The winding key of a clockwork toy needs a stem that carries a child's twist, up to 0.34 N m, from a finger grip to the spring's arbor. Measured along its axis from the toy's middle plane, the arbor has a socket 3.08 mm square, with 0.6 mm corners, from 9 to 18 mm, and at its mouth a 4.6 mm funnel 0.8 mm deep; the stem is pushed in blind through a 7.5 mm hole in the toy's flank at about 48 mm, and once it is home the socket's wall can be dented inward from two sides at 12 mm, until the dents, 1.2 mm across, stand 2.4 mm apart. The grip, of 1 mm sheet, closes round a 3 mm square from 59 to 70 mm and must never come off, nor may anything stand out beyond 75 mm; 100,000 a year are needed, for dry rooms.

Torque passes from grip to socket without screws if the stem is square, so it is 3 mm square, with 0.6 mm corners. At 0.34 N m the torsion is 340 / (0.208 × 27) = 61 N/mm², easy for C10C steel. Cold heading suits a long plain shank with formed ends, and squares the wire in the die.

The fitter cannot see the socket. The tip is therefore a round pilot, 2.9 mm in diameter and 4.4 mm long with a chamfered point, which finds the funnel at any angle; the key is then turned until the square drops in. About 3.8 mm of square engages below the funnel.

A groove rolled in the pilot, 2.4 mm in diameter and 1.4 mm wide, lies at 12 mm, where the dents enter it and hold the key for good. At the outer end, spare length is swaged over the grip to a round knob, 4 mm across and 2 mm high, which leaves no sharp corner at 72 mm.

The part in build123d (millimetres):

```python
"""Key stem."""

import math
from build123d import *

STEM = 3
STEM_CORNER = 0.6
STEM_HEAD = (4, 2)
GRIP_Y = 59
GRIP_WIDTH = 11
ARBOR_END = 18
SOCKET_DEPTH = 9
PILOT = (2.9, 4.4)
PILOT_POINT = 0.8
GROOVE = (2.4, 1.4)
STEM_TIP = ARBOR_END - SOCKET_DEPTH
GROOVE_Y = STEM_TIP + PILOT[1] - GROOVE[1] / 2 - 0.7


def side(y):
    """The sketch plane at y, with x and z as its axes; a negative extrusion goes toward +y."""
    return Plane.XZ.offset(-y)


def turned(profile):
    """A round piece from its (radius, y) profile."""
    with BuildPart() as piece:
        with BuildSketch():
            Polygon(*profile, align=None)
        revolve(axis=Axis.Y)
    return piece.part


def stem_end(staked):
    return GRIP_Y + GRIP_WIDTH + (0 if staked else 0.9 * STEM_HEAD[1] * math.pi * STEM_HEAD[0] ** 2 / 4 / STEM ** 2)


def pilot_profile(grooved=True):
    r, before, after = PILOT[0] / 2, GROOVE_Y - GROOVE[1] / 2, GROOVE_Y + GROOVE[1] / 2
    groove = [(r, before), (GROOVE[0] / 2, before), (GROOVE[0] / 2, after), (r, after)] if grooved else []
    return [(0, STEM_TIP), (r - PILOT_POINT, STEM_TIP), (r, STEM_TIP + PILOT_POINT), *groove, (r, STEM_TIP + PILOT[1])]


staked = True

square = STEM_TIP + PILOT[1]
with BuildPart() as stem:
    add(turned([*pilot_profile(), (0, square)]))
    with BuildSketch(side(square)):
        RectangleRounded(STEM, STEM, STEM_CORNER)
    extrude(amount=square - stem_end(staked))
    if staked:  # the end is swaged to a round knob over the grip
        with BuildSketch(side(stem_end(staked))):
            Circle(STEM_HEAD[0] / 2)
        extrude(amount=-STEM_HEAD[1])
        fillet(stem.faces().sort_by(Axis.Y)[-1].edges(), 0.6 * STEM_HEAD[1])

result = stem.part
```
